- Job: hold a filter glass in front of a small flying camera and shield the lens from knocks.
- Datum: the camera's front face, on the lens axis.
- Camera: 18.4 mm wide and 20 mm high with 4 mm corners. Over the last 3.8 mm it narrows to 15 x 17.6 mm.
- Top and bottom each have a groove, 8 mm long across the camera, 1.6 mm wide and 0.5 mm deep, centred 5.4 mm behind the front face.
- Glass: 15 x 17.6 x 0.7 mm with 4 mm corners, lying on the front face. It must not rattle.
- A screw on the camera's top starts 8.6 mm behind the front face and must stay reachable.
- Pilots change the glass between rooms, by hand, without tools.
- Knocks are those of indoor flying; the part is cheap to lose.
- 1,000 a year.

A tapering shell with inward beads would need a collapsing core in a mould. Powder printing in PA12, mouth upward, makes it without tools, and nylon is tough enough to snap on and off.

The shell has a 1.3 mm thick lip at the mouth, is 1 mm thick along the rest of the camera's straight part, thickens toward the glass to 1.4 mm at the sides and 1.7 mm at top and bottom, and follows the camera with 0.15 mm of play. It ends 6.8 mm behind the front face, clear of the screw. In front, a rim with a 13.8 x 16.4 mm opening overlaps the glass by 0.6 mm all round, except where the side notches cut it.

Two beads, 6 mm long, snap into the camera's grooves; on the way they spring the wall by 0.4 mm. They rise at 30° for easy fitting and fall at 45° on the holding side. That slope pulls the hood backward onto the glass. With the beads 0.2 mm further back it would only touch the groove's front edge, with no spring left in the wall, and the glass could rattle. Where they stand, each stays sprung by 0.2 mm and sits 0.2 mm deep in its groove.

Notches in both sides bare the edges of the glass for fingers. A ribbed chin stands ahead of the lens at the bottom and meets an obstacle there first. Four slots open the top.

The model, in FreeCAD:

```python
"""Lens hood. X points forward, Z up. The origin lies 17.6 mm behind the camera's front face and 1.7 mm below the lens axis."""

import math

import FreeCAD as App
import Part
from FreeCAD import Vector

CAMERA_W = 18.4
CAMERA_H = 20
OPTICAL_Z = 1.7
CAMERA_NOSE = 13.8
CAMERA_FRONT = 17.6
LENS_W = 15
LENS_H = 17.6
WINDOW_T = 0.7
HOOD_BACK, HOOD_FRONT, HOOD_WALL, HOOD_PLAY, HOOD_BEAD_X = 10.8, 19.2, 1, 0.15, 12.2
VENTS, VENT_PITCH, CHIN_RIBS = 4, 2.7, 3


def outline(corners):
    """A closed outline through corners (x, y, radius)."""
    points = [Vector(x, y, 0) for x, y, r in corners]
    starts, ends, arcs = [], [], []
    for i, p in enumerate(points):
        r = corners[i][2]
        if r == 0:
            starts.append(p)
            ends.append(p)
            arcs.append(None)
            continue
        a = (points[i - 1] - p).normalize()
        b = (points[(i + 1) % len(points)] - p).normalize()
        angle = a.getAngle(b) / 2
        start = p + a * (r / math.tan(angle))
        end = p + b * (r / math.tan(angle))
        middle = p + (a + b).normalize() * (r / math.sin(angle) - r)
        starts.append(start)
        ends.append(end)
        arcs.append(Part.Arc(start, middle, end).toShape())
    edges = []
    for i, arc in enumerate(arcs):
        if arc:
            edges.append(arc)
        edges.append(Part.LineSegment(ends[i], starts[(i + 1) % len(points)]).toShape())
    return Part.Face(Part.Wire(edges))


def other_side(corners):
    return [(x, -y, r) for x, y, r in reversed(corners)]


def rounded(width, height, radius):
    """A rounded rectangle centred on the origin."""
    w, h = width / 2, height / 2
    return outline([(-w, -h, radius), (w, -h, radius), (w, h, radius), (-w, h, radius)])


def across(x, width, height, radius):
    """A rounded section across the optical axis."""
    section = rounded(width, height, radius)
    section.Placement = App.Placement(Vector(x, 0, OPTICAL_Z), App.Rotation(Vector(1, 1, 1), 120))
    return section


def loft(back, front):
    return Part.makeLoft([back.OuterWire, front.OuterWire], True)


def upright(face, reach):
    """A profile stood up in the XZ plane and extruded by reach to both sides."""
    face = face.rotated(Vector(0, 0, 0), Vector(1, 0, 0), 90)
    return face.translated(Vector(0, -reach, 0)).extrude(Vector(0, 2 * reach, 0))


play, skin = 2 * HOOD_PLAY, 2 * (HOOD_PLAY + HOOD_WALL)
top, bottom = OPTICAL_Z + (CAMERA_H + skin) / 2, OPTICAL_Z - (CAMERA_H + skin) / 2
half, lip = (CAMERA_W + skin) / 2, CAMERA_FRONT + WINDOW_T
chin = [(HOOD_BACK + 1, half - 0.3, 0), (HOOD_FRONT - 1.4, half + 2, 0.6), (HOOD_FRONT - 1.2, half - 1.6, 0.3), (HOOD_FRONT + 1.6, half - 3.4, 1.2)]

hood = across(HOOD_BACK, CAMERA_W + skin, CAMERA_H + skin, 4.6).extrude(Vector(CAMERA_NOSE + 0.6 - HOOD_BACK, 0, 0))
additions = [
    loft(across(CAMERA_NOSE + 0.6, CAMERA_W + skin, CAMERA_H + skin, 4.6), across(HOOD_FRONT, LENS_W + skin - 0.4, CAMERA_H + skin - 1.4, 4.2)),
    across(HOOD_BACK, CAMERA_W + skin + 0.6, CAMERA_H + skin + 0.6, 4.9).extrude(Vector(0.9, 0, 0)),  # rear lip
    across(HOOD_FRONT - 0.2, LENS_W + 1, LENS_H + 1, 4.4).extrude(Vector(0.7, 0, 0)),  # rim round the window
    outline(chin + other_side(chin)).translated(Vector(0, 0, bottom - 0.5)).extrude(Vector(0, 0, 2.4)),
]
for k in range(CHIN_RIBS):  # ribs of the chin
    z = bottom + 0.7 + 0.8 * (k - (CHIN_RIBS - 1) / 2)
    additions.append(Part.makeCylinder(0.3, 2 * (half - 4.8), Vector(HOOD_FRONT + 1.6, -(half - 4.8), z), Vector(0, 1, 0)))
for addition in additions:
    hood = hood.fuse(addition).removeSplitter()

cuts = [
    across(HOOD_BACK, CAMERA_W + play, CAMERA_H + play, 4 + HOOD_PLAY).extrude(Vector(CAMERA_NOSE - HOOD_BACK, 0, 0)),
    loft(across(CAMERA_NOSE, CAMERA_W + play, CAMERA_H + play, 4 + HOOD_PLAY), across(CAMERA_FRONT, LENS_W + play, LENS_H + play, 4 + HOOD_PLAY)),
    across(CAMERA_FRONT, LENS_W + play, LENS_H + play, 4 + HOOD_PLAY).extrude(Vector(WINDOW_T, 0, 0)),
    across(lip, LENS_W - 1.2, LENS_H - 1.2, 3.6).extrude(Vector(3, 0, 0)),
    upright(rounded(7, 7, 2).translated(Vector(HOOD_FRONT, OPTICAL_Z + 2.5, 0)), half + 1),  # finger notches
]
for k in range(VENTS):
    vent = rounded(4, 1.7, 0.5).translated(Vector(HOOD_FRONT - 3.4, VENT_PITCH * (k - (VENTS - 1) / 2), top - 3))
    cuts.append(vent.extrude(Vector(0, 0, 3)))
for side in (1, -1):
    cuts.append(Part.makeCylinder(0.45, 4.2, Vector(HOOD_FRONT - 2.8, side * (half + 0.2), bottom - 2.1)))
for tool in cuts:
    hood = hood.cut(tool)

for side in (1, -1):  # snap beads, 30 degrees on and 45 off; the grooves' front edges keep them sprung by 0.2, which draws the window tight
    wall = OPTICAL_Z + side * (CAMERA_H / 2 + HOOD_PLAY)
    bead = [(HOOD_BEAD_X - 1, wall + side * 0.2, 0), (HOOD_BEAD_X + 0.3, wall - side * 0.55, 0), (HOOD_BEAD_X + 0.6, wall - side * 0.55, 0), (HOOD_BEAD_X + 1.35, wall + side * 0.2, 0)]
    hood = hood.fuse(upright(outline(bead), 3))

result = hood.removeSplitter()
Part.show(result)
```
